- The lower front of a coffee counter: it closes the steel frame and carries decorative strips.
- Datum: the floor and the counter's centre line.
- Frame: M5 threads at x = ±726, at heights of 180 and 530 mm.
- Above: a fixed timber band stands in front of the panel's plane. Its lower edge is 570 mm up, and no gap may show beneath it.
- Sides: the side cladding reaches x = ±770 and must be covered.
- Strips: 18 mm wide and 16 deep, bonded on at a pitch of 35.5 mm from the centre to x = ±710, and at x = ±761. Screws must stay reachable between them.
- The panel comes off from the front for access to the castors, with the band in place.
- Floors are mopped and uneven, and shoes knock it.
- 100 a year.

Getting the panel out under a fixed band settles its height. In place it runs from 30 to 595 mm, so 25 mm hides behind the band. Unscrewed and set down on the floor, its 565 mm pass under the band's edge with 5 mm to spare. The 30 mm gap also keeps it off wet, uneven floors.

It is veneered plywood, 12 mm thick and 1,540 mm wide, so it covers the side cladding's edges. Routing cuts the outline and the four holes in one setting.

The holes are countersunk for M5 at x = ±726. There an 11.2 mm head fits between the strip that ends at 719 mm and the one that starts at 752. The upper pair, at 530 mm, stays below the band, so a key reaches all four.

The part in CadQuery (millimetres):

```python
"""Front panel. Lying on its back, with y as the height above the floor."""

import cadquery as cq

CLEAR = {2: 2.4, 3: 3.4, 4: 4.5, 5: 5.5, 6: 6.6, 8: 9, 10: 11}
SUNK_HEAD = 2.24  # ISO 10642: head across, in diameters

COUNTER_WIDTH = 1650
FLOOR_GAP = 30
PANEL = 12
PLINTH_INSET = 55
SLAT_DEPTH = 16
SLAT_LENGTH = 565
RAIL = 40
PLINTH_X = COUNTER_WIDTH / 2 - PLINTH_INSET
FRAME_X = PLINTH_X - SLAT_DEPTH - PANEL
PANEL_HEIGHT = SLAT_LENGTH
PANEL_SCREWS = (180, 530)
PANEL_SCREW_OUT = 4

panel_screws = [(k * (FRAME_X - RAIL / 2 + PANEL_SCREW_OUT), z) for k in (1, -1) for z in PANEL_SCREWS]

panel = (
    cq.Workplane("XY", origin=(0, FLOOR_GAP, 0))
    .box(2 * PLINTH_X, PANEL_HEIGHT, PANEL, centered=(True, False, False))
    .faces(">Z")
    .workplane(origin=(0, 0, 0))
    .pushPoints(panel_screws)
    .cskHole(CLEAR[5], SUNK_HEAD * 5, 90)
)

result = panel
```
